- Connects the suction hose to the squeegee of a floor scrubber.
- Datum: the squeegee's flat top face.
- Below it: a 29 mm hole through a 7 mm aluminium roof into the suction channel. Nothing may hang into the channel and catch dirt.
- Above it: a carrier plate fills the space from 3 to 6 mm, with a notch 34 mm wide around the hole.
- The hose's rubber cuff fits a 32 mm pipe, grips 20 mm of it and is 40 mm across outside. It must stay clear of the carrier, and hirers push it on by hand.
- Dirty water and air at up to 15 kPa of vacuum; hose tugs of about 50 N.
- Yearly need: 1,500.

This is a short stepped tube, so turning it from 6061 bar needs no tooling. Anodising protects it from dirty water.

The lower 7 mm are 28.94 mm across. They plug the 29 mm hole and end flush with the channel's roof; the fine gap suits a bonded joint. Above, the tube steps out to 32 mm, and this shoulder sets its height.

It stands 28 mm tall: the cuff takes the top 20 and starts 8 mm up, 2 mm above the carrier. A tapered tip eases the cuff on.

The 25 mm bore runs straight through, so nothing lodges at a step. It leaves 3.5 mm of wall under the cuff and 2 mm in the plug. A 50 N tug at the top is only 1.4 Nm at the shoulder.

CAD program (build123d, mm):

```python
"""Suction spigot."""

from build123d import *

ADD = Mode.ADD
SPIGOT_Z, SPIGOT_BORE, SPIGOT_HOLE = (-7, 28), 25, 29
CUFF_D = 32


def outline(plane, corners):
    """A polygon on a plane; a third number rounds that corner."""
    with BuildSketch() as sketch:
        with BuildLine():
            Polyline([corner[:2] for corner in corners], close=True)
        make_face()
        for u, v, *radius in corners:
            if radius:
                fillet(sketch.vertices().sort_by_distance((u, v, 0))[0], radius[0])
    face = sketch.face()
    return plane * (face if face.normal_at().Z > 0 else -face)


def turned(profile, mode=ADD):
    """Revolves (radius, z) corners about z."""
    revolve(outline(Plane.XZ, profile), Axis.Z, mode=mode)


r, bore, plug, (low, high) = CUFF_D / 2, SPIGOT_BORE / 2, SPIGOT_HOLE / 2 - 0.03, SPIGOT_Z
with BuildPart() as spigot:
    turned([(bore, low), (plug - 0.5, low), (plug, low + 0.5), (plug, 0), (r, 0), (r, high - 2), (r - 1, high), (bore, high)])

result = spigot.part
```
